After a low-voltage coil has been lowered over its core limb, its rear end still needs propping where a flat lead bar bulges inward. Two props per coil do this, 28.5 either side of the middle.

The gap there is 7.7, from the glass bands round the limb to the coil's inner face. That face is flat for 82 across and 800 high. The bands are 40 wide and stand 1 proud of the steel behind them; their centres are 95, 295, 495 and 695 above the coil's underside. The props go in from above and must get past all four bands.

In a short circuit the coil presses inward with 36 N per mm of height on each prop. Air has to keep rising beside them. The place reaches class F temperatures, and the props must not conduct. Make 1,800 a year.

A straight insulating bar is enough, so I saw it from pultruded glass-fibre stock, whose fibres run along the length and stand being driven. It is 12 wide, which leaves most of the flat open to air, and 800 long to support the coil's whole height.

The thickness is the gap itself, 7.7; each bar is dressed to the gap it finds, since wound parts vary. The lower end is cut to a 30° point, 13.4 long. Its slope faces the limb, so it rides up over each band's edge instead of catching on it, and its straight side slides down the coil.

On the limb side the bar rests mainly on the four bands. The full 36 N/mm over 800 is 28.8 kN on 4 x 40 x 12 mm², or 15 MPa, which is moderate for this material across its fibres.

CAD program (build123d, mm):

```python
"""Lead wedge."""

import math
from build123d import *

INCH = 25.4
PLATE = INCH / 4
PACKETS = ((140, 170), (120, 270), (100, 352))  # strip width, stack over that step
LIMB_W, (YOKE_FACE, STACK) = PACKETS[0][0], PACKETS[-1]
BOARD_T = 8
BAND_T = 1
WEB_Y = STACK / 2 + BOARD_T + PLATE  # the back of each clamp
COIL_H = 800
LV_BORE = (101, 207, 28)  # sets the gap to the HV winding, for about 6.5% impedance
WEDGE_W, WEDGE_POINT = 12, 30
WEDGE_T = LV_BORE[1] - WEB_Y - BAND_T
BAR_T = 5 * INCH / 16
LEAD_WEDGE_T = WEDGE_T - BAR_T  # between the start bar and the limb


def point_length(thickness):
    return thickness / math.tan(math.radians(WEDGE_POINT))


thickness = LEAD_WEDGE_T

with BuildPart() as bar:
    with BuildSketch(Plane.YZ):
        Polygon((thickness / 2, 0), (thickness / 2, COIL_H), (-thickness / 2, COIL_H), (-thickness / 2, point_length(thickness)), align=None)
    extrude(amount=WEDGE_W / 2, both=True)

result = bar.part
```
